Two of these springs work side by side on the hinge of a laboratory steriliser's lid, which pulls with an estimated 21 N·m when shut and opens through 80 degrees; each must give about 9.7 N·m with the lid shut and still press lightly with it open. Each sits on an arbor 28 mm across and 65.5 mm long. Measured from the hinge axis with the lid shut, its fixed end enters a slot 7 mm wide and 5.2 mm high, 18 mm below the axis and 7 to 9.5 mm from the arbor's left end, in a 3 mm wall whose near face is 38 mm in front, while its moving end bears on an 11.9 mm rod, 26.5 mm behind and 34 mm above, that swings back and down as the lid opens; the place is damp, and 3,000 are needed a year.

The spring has to balance nearly half the lid's weight in a short length of shaft, so I coil it from 5 mm spring steel wire and blacken and oil it against the damp.

Nine turns at 36 mm mean diameter give 206,000 × 5⁴ / (64 × 36 × 9) = 6,200 N·mm per radian, or 0.108 N·m per degree. Ten degrees of preload and 80 of closing make 9.7 N·m. The wire then bends at 32 × 9,700 / (π × 5³) = 790 MPa, before any allowance for its curvature, which calls for spring steel.

Closing the lid winds the coil tighter. Its bore shrinks from 31 to about 30 mm, still clear of the 28 mm arbor. The 5.5 mm pitch leaves 0.5 mm between turns, room for the extra 0.22 turn.

Two straight legs leave the coil: 47 mm to pass through the wall, and 44 mm to reach 10 mm past the rod's contact.

The model, in build123d:

```python
"""Balance spring. Torsion spring, as it stands with the lid open, wound 10 degrees from its free nine turns; shutting the lid winds it tighter.

The z axis is the hinge axis and runs to the right from the fixed leg's centre line; x points down and y to the rear.
"""

from build123d import *

OPEN = 80
SPRING_WIRE = 5
SPRING_R = 18
SPRING_TURNS = 9
SPRING_PITCH = 5.5
SPRING_LEGS = (47, 44)
SPRING_WRAP = 360 * SPRING_TURNS + 90 - OPEN


def spring_path():
    coil = Helix(SPRING_PITCH, SPRING_PITCH * SPRING_WRAP / 360, SPRING_R)
    tips = coil @ 0 - (0, SPRING_LEGS[0]), coil @ 1 + Vector(0, SPRING_LEGS[1]).rotate(Axis.Z, SPRING_WRAP)
    legs = Line(tips[0], coil @ 0), Line(coil @ 1, tips[1])
    return Wire([legs[0].edge(), coil.edge(), legs[1].edge()])


path = spring_path()
with BuildPart() as spring:
    with BuildSketch(Plane(origin=path @ 0, z_dir=path % 0)):
        Circle(SPRING_WIRE / 2)
    sweep(path=path, is_frenet=True)

result = spring.part
```
